The joint between the lid and the terminal box of a hydraulic valve needs a seal that keeps oil splash and dust off 100 V terminals, and that closes again after a fitter has had the lid off. Measured from the centre of the box, the wall to be sealed is 2 mm thick at its flat rim, and its outer edge follows a cross made of two rectangles, x ±22.2 by y ±14.2 mm and x ±10.7 by y ±36.7 mm, with conduit bosses standing at y ±37. The closed lid rests on pads outside x ±11.3, which hold it 1.3 mm above the rim; its ribs and their root radii occupy x ±18.4 by y ±10.3 and x ±7.3 by y ±32.6, and we need 3,000 seals a year.

The lid stops 1.3 mm above the rim, so the seal must be thicker and soft. I use 2 mm closed-cell foam, which is squeezed by 0.7/2 = 35%. Closed cells keep oil from soaking through.

The shape is flat, so a steel-rule die cuts it from sheet, and 3,000 a year needs no costlier tool.

The ring follows the cross-shaped wall and leaves out the corners where the lid's pads bear. Foam under those pads would stop them from setting the gap.

The 3 mm web covers the 2 mm rim and overhangs it by 1 mm on the inside, which allows for some error in placing it. At the narrow part it clears the root radii of the lid's ribs by 0.4 mm; a 4 mm web would ride up on them. The ends stop 0.3 mm short of the conduit bosses. An adhesive face holds the ring to the lid, so both come off together.

The part in CadQuery (millimetres):

```python
"""Lid gasket."""

import cadquery as cq

PILOT_END = 37
GASKET_T = 2
GASKET_WEB = 3
GASKET_INSET = 0.3
BOX_R = 1.2
BOX_CORNER_R = 4
BOX_STEPS = [(22.5, 14.5), (11, 26), (15.3, PILOT_END)]  # half width and end of the middle, the waist and the head


def box_outline(inset):
    (middle, a), (waist, _), (_, end) = BOX_STEPS
    return (
        cq.Workplane("XY")
        .rect(2 * (middle - inset), 2 * (a - inset))
        .extrude(GASKET_T)
        .union(cq.Workplane("XY").rect(2 * (waist - inset), 2 * (end - inset)).extrude(GASKET_T))
        .edges("|Z exc (<X or >X or <Y or >Y)")
        .fillet(BOX_R + inset)
        .edges("|Z and (<X or >X)")
        .fillet(BOX_CORNER_R - inset)
        .edges("|Z and (<Y or >Y)")
        .fillet(BOX_R)
    )


gasket = box_outline(GASKET_INSET).cut(box_outline(GASKET_INSET + GASKET_WEB))

result = gasket
```
